This part carries everything in a 2U rack power unit; 4,000 a year, indoors. Outlets push 100 N and pull 60 N; the cord pulls 100 N. Room: 450 wide, 88.9 high. Millimetres from the front lower left corner.

Front (x,z):
- C13 openings 25.6×33.6, right corners bevelled 7.3: x=65+33.3n, six; z=25.5/62.5
- C19 30.2×37: x=269.5/305, z=23/65
- Breakers 32.8×39 (392,63.5); M3 countersunk x=370.9/413.1, z=53.8/73.2
- Gland Ø25.5 (29,44)
- Display 21.8×17.3 (352.5,24.5)
- Button Ø12.3 (373,24.5)
- Lamps Ø3.6 (344.5/360.5,37.3)
- Reset Ø1.6 (333.5,10)
- Jacks 15.3×17.8 (391.5,31.5), 15.3×14.3 (391.5,11.8)
- Standoffs Ø4.2 (333,38.3) (373,9) (416,9) (408,38.3)
- M3 x=6.8/437.2, z=9.5/31/57/78.5; M4 (30,78.5)

Floor (x,y):
- Ø4.2 (145/300,43/93) (318,83)
- Ø3 (118,47/91) (29,23/57)
- Ø4 (26,75/90) (54/68,46)

Ends (y,z): M4 (36/86,15.5/67).

Cover seats at z=87, y=111. M3: top (8/436,49) (222,8); rear (8/436,14/74); countersunk floor (27/222/417,104).

The many openings and the modest volume point to turret-punched sheet: no dies, and every hole is placed in one flat blank. I use galvanised steel, 1.2 mm, folded and powder coated, with threads and earth points masked.

- **One blank.** Front, floor and both ends fold from it, so plug loads on the front pass into the floor and ends through bends. The ends' bottom flanges lap the floor, with one M3 screw each to close the box.
- **Width 444 mm.** This leaves 3 mm a side between the posts.
- **Return flanges, 14 mm.** They stiffen the open edges and carry the cover's threads at the top and rear.
- **Threads.** Bare sheet holds little more than two M3 turns. Drawn collars give 2.3 mm of thread for M3 and 2.5 mm for M4.
- **Corners.** Reliefs of 2.8 mm and mitred top flanges keep the folds from meeting.

The weak place is the 3.4 mm web between the two C13 rows. The 100 N push must be tested there.

Some openings also lie too near the front's folds for a press brake. The C19 openings stop 1.3 mm short of the top bend and 2.3 mm short of the bottom one, the breaker opening 1.8 mm short of the top one, and the lower jack's 2.45 mm short of the bottom one. Twice the sheet plus the bend radius asks for 3.4 mm, so a V-die would pull these edges out of flat. I therefore have both folds made on a folding machine, which clamps the front flat right up to the bend. The first piece must be checked for flatness there.

The part in FreeCAD (millimetres):

```python
"""Chassis."""

import FreeCAD as App
import Part
from FreeCAD import Vector
from math import sqrt

WIDTH, DEPTH, HEIGHT = 444, 112, 88
T, COVER_T, BEND_R = 1.2, 1, 1  # sheet of chassis and cover, and inner bend radius
FLANGE, RELIEF, SEAM = 14, 2.8, 1.2  # return flanges, corner reliefs, cover's edge from the outside
MID = HEIGHT / 2
TOP, BACK = HEIGHT - COVER_T, DEPTH - COVER_T  # where the cover lies on the chassis
MITRE = RELIEF - BEND_R - T
LAP = T + 0.1  # the ends' bottom flanges lap the floor
FOOT = LAP + RELIEF
COLLAR = {3: 1.1, 4: 1.3}  # height of a tapped collar, by thread
SCREW_HOLE, SCREW_HEAD, EDGE = 3.6, 5, 8  # countersunk M3, and its distance from the outside
STANDOFF_D, STUD_D, FLOOR_STUD_D = 4.2, 4, 3
SEAL_Y = 49
TOP_SCREWS = [(EDGE, SEAL_Y), (WIDTH / 2, EDGE), (WIDTH - EDGE, SEAL_Y)]
REAR_SCREWS = [(x, MID + dz) for x in (EDGE, WIDTH - EDGE) for dz in (-30, 30)]
FLOOR_SCREWS = [(WIDTH / 2 + dx, DEPTH - EDGE) for dx in (-195, 0, 195)]
END_SCREWS = [(x, 70) for x in (EDGE, WIDTH - EDGE)]  # through the floor into the ends
TRAY_HOLES = [(x, MID + dz) for x in (6.8, WIDTH - 6.8) for dz in (-34.5, -13, 13, 34.5)]  # M3, for the cord tray; set in from the bends
BRACKET_HOLES = [(y, z) for y in (36, 86) for z in (15.5, 67)]  # M4, for the rack brackets
EARTH_HOLE = (30, 78.5)  # M4
C13 = dict(recess=(23, 31, 6.5, 3))  # width, height, bevel, radius
C19 = dict(recess=(27.6, 34.4, 0, 5))
C13_X, C13_RISE = [65 + 33.3 * i for i in range(6)], 18.5
C19_X, C19_RISE = [269.5, 305], 21
ROWS = (1, -1)  # bank 1 above the middle, bank 2 below
SHELL = 1.1
SNAP_PLAY = 0.2
BREAKER_X, BREAKER_Z = 392, (73.2, 53.8)
BREAKER_SCREWS = 42.2
BREAKER_OPENING = (32.8, 39)
WINDOW_AT, WINDOW = (352.5, 24.5), (21, 16.5)
BUTTON_AT = (373, 24.5)
BUTTON_HOLE = 12.3
LAMPS_AT, LAMP_HOLE = [(344.5, 37.3), (360.5, 37.3)], 3.6
RESET_AT, RESET_HOLE = (333.5, 10), 1.6
RJ45_AT, RJ45_SIZE = (391.5, 31.5), (14.5, 17)
RJ11_AT, RJ11_SIZE = (391.5, 11.8), (14.5, 13.5)
JACK_PLAY = 0.8
BLOCK_AT = (118, 69)
BLOCK_HOLES = (-22, 22)
BLOCK_POSTS = [(BLOCK_AT[0], BLOCK_AT[1] + y) for y in BLOCK_HOLES]
DISPLAY_POSTS = [(333, 38.3), (373, 9), (416, 9), (408, 38.3)]
METER_POSTS = [(x, y) for x in (145, 300) for y in (43, 93)]
EARTH_STUDS = [(26, 75), (26, 90), (54, 46), (68, 46)]
CLIP_AT = (318, 83)
GLAND_AT = (29, MID)
GLAND_THREAD = 25
CLAMP_Y = 40
BRACKET_POSTS = [(GLAND_AT[0], CLAMP_Y + y) for y in (-17, 17)]
X, Y, Z = Vector(1, 0, 0), Vector(0, 1, 0), Vector(0, 0, 1)


def grown(size, by):
    return [s + by for s in size]


def block(corner, size):
    return Part.makeBox(*size, Vector(*corner))


def edges_along(shape, axis):
    return [e for e in shape.Edges if e.tangentAt(e.FirstParameter).cross(axis).Length < 1e-6]


def rounded(shape, axis, radius):
    return shape.makeFillet(radius, edges_along(shape, axis))


def sleeve(corner, size, axis):
    """Sheet folded round an axis, open at both ends."""
    corner, size = Vector(*corner), Vector(*size)
    across = Vector(1, 1, 1) - axis
    outside = rounded(block(corner, size), axis, BEND_R + T)
    inside = rounded(block(corner + across * T, size - across * (2 * T)), axis, BEND_R)
    return outside.cut(inside)


def outline(size, grow=0):
    """An outlet's outline, grown all round, as deep as the sheet."""
    w, h, bevel, radius = size
    w, h = w + 2 * grow, h + 2 * grow
    shape = block((-w / 2, 0, -h / 2), (w, T, h))
    if bevel:
        right = [e for e in edges_along(shape, Y) if e.CenterOfMass.x > 0]
        shape = shape.makeChamfer(bevel + grow * (2 - sqrt(2)), right)
    return rounded(shape, Y, radius + grow)


def countersunk(at, direction):
    hole = Part.makeCylinder(SCREW_HOLE / 2, T, at, direction)
    head = Part.makeCone(SCREW_HEAD / 2, SCREW_HOLE / 2, (SCREW_HEAD - SCREW_HOLE) / 2, at, direction)
    return hole.fuse(head)


BREAKER_HOLES = [(BREAKER_X + s * BREAKER_SCREWS / 2, z) for z in BREAKER_Z for s in (-1, 1)]
FRONT_WINDOWS = [((BREAKER_X, sum(BREAKER_Z) / 2), BREAKER_OPENING), (WINDOW_AT, grown(WINDOW, JACK_PLAY)),
                 (RJ45_AT, grown(RJ45_SIZE, JACK_PLAY)), (RJ11_AT, grown(RJ11_SIZE, JACK_PLAY))]
FRONT_HOLES = [([GLAND_AT], GLAND_THREAD + 0.5), ([BUTTON_AT], BUTTON_HOLE), ([RESET_AT], RESET_HOLE),
               (LAMPS_AT, LAMP_HOLE), (DISPLAY_POSTS, STANDOFF_D)]
FLOOR_HOLES = [(METER_POSTS + [CLIP_AT], STANDOFF_D), (BLOCK_POSTS + BRACKET_POSTS, FLOOR_STUD_D), (EARTH_STUDS, STUD_D)]
# thread, direction into the chassis, places on the sheet's inner face
CHASSIS_THREADS = [
    (3, -Z, [Vector(x, y, TOP - T) for x, y in TOP_SCREWS]),
    (3, -Y, [Vector(x, BACK - T, z) for x, z in REAR_SCREWS]),
    (3, Y, [Vector(x, T, z) for x, z in TRAY_HOLES]),
    (3, Z, [Vector(x, y, LAP + T) for x, y in END_SCREWS]),
    (4, Y, [Vector(EARTH_HOLE[0], T, EARTH_HOLE[1])]),
    (4, X, [Vector(T, y, z) for y, z in BRACKET_HOLES]),
    (4, -X, [Vector(WIDTH - T, y, z) for y, z in BRACKET_HOLES]),
]

# top flange, front and floor; both bends on a folding machine, as openings lie close to them
chassis = sleeve((RELIEF, 0, 0), (WIDTH - 2 * RELIEF, BACK, TOP), X)
chassis = chassis.cut(block((0, FLANGE, -T), (WIDTH, BACK, HEIGHT + 2 * T)))
floor = block((SEAM, RELIEF, 0), (WIDTH - 2 * SEAM, BACK - RELIEF, T))

# ends and rear flanges
ends = sleeve((0, 0, FOOT), (WIDTH, BACK, TOP - RELIEF - FOOT), Z)
ends = ends.cut(block((FLANGE, BACK - FLANGE, 0), (WIDTH - 2 * FLANGE, 2 * FLANGE, HEIGHT)))

# the ends' top and bottom flanges
end_flanges = sleeve((0, RELIEF, LAP), (WIDTH, BACK - 2 * RELIEF, TOP - LAP), Y)
end_flanges = end_flanges.cut(block((FLANGE, 0, 0), (WIDTH - 2 * FLANGE, DEPTH, HEIGHT)))
chassis = chassis.fuse(floor).fuse(ends).fuse(end_flanges).removeSplitter()

# mitres
mitre = block((-2 * FLANGE, -MITRE * sqrt(2) / 2, -T), (4 * FLANGE, MITRE * sqrt(2), 2 * T))
for x, turn in ((0, 45), (WIDTH, -45)):
    chassis = chassis.cut(mitre.rotated(Vector(0, 0, 0), Z, turn).translated(Vector(x, 0, TOP)))

# openings in the front
openings = []
for kind, columns, rise in ((C13, C13_X, C13_RISE), (C19, C19_X, C19_RISE)):
    opening = outline(kind["recess"], SHELL + SNAP_PLAY)
    for x in columns:
        for row in ROWS:
            openings.append(opening.translated(Vector(x, 0, MID + row * rise)))
for (x, z), (w, h) in FRONT_WINDOWS:
    openings.append(block((x - w / 2, 0, z - h / 2), (w, T, h)))
for places, d in FRONT_HOLES:
    openings += [Part.makeCylinder(d / 2, T, Vector(x, 0, z), Y) for x, z in places]

# holes in the floor
for places, d in FLOOR_HOLES:
    openings += [Part.makeCylinder(d / 2, T, Vector(x, y, 0), Z) for x, y in places]

# countersunk holes, from the front and from below
openings += [countersunk(Vector(x, 0, z), Y) for x, z in BREAKER_HOLES]
openings += [countersunk(Vector(x, y, 0), Z) for x, y in FLOOR_SCREWS + END_SCREWS]
chassis = chassis.cut(openings)

# collars, drawn from the sheet and tapped; they stand on the sheet's face
collars, holes = [], []
for thread, direction, places in CHASSIS_THREADS:
    for at in places:
        collars.append(Part.makeCylinder((thread + T) / 2, COLLAR[thread], at, direction))
        holes.append(Part.makeCylinder(thread / 2, T + COLLAR[thread], at - direction * T, direction))
chassis = chassis.multiFuse(collars).cut(holes)

result = chassis
Part.show(result)
```
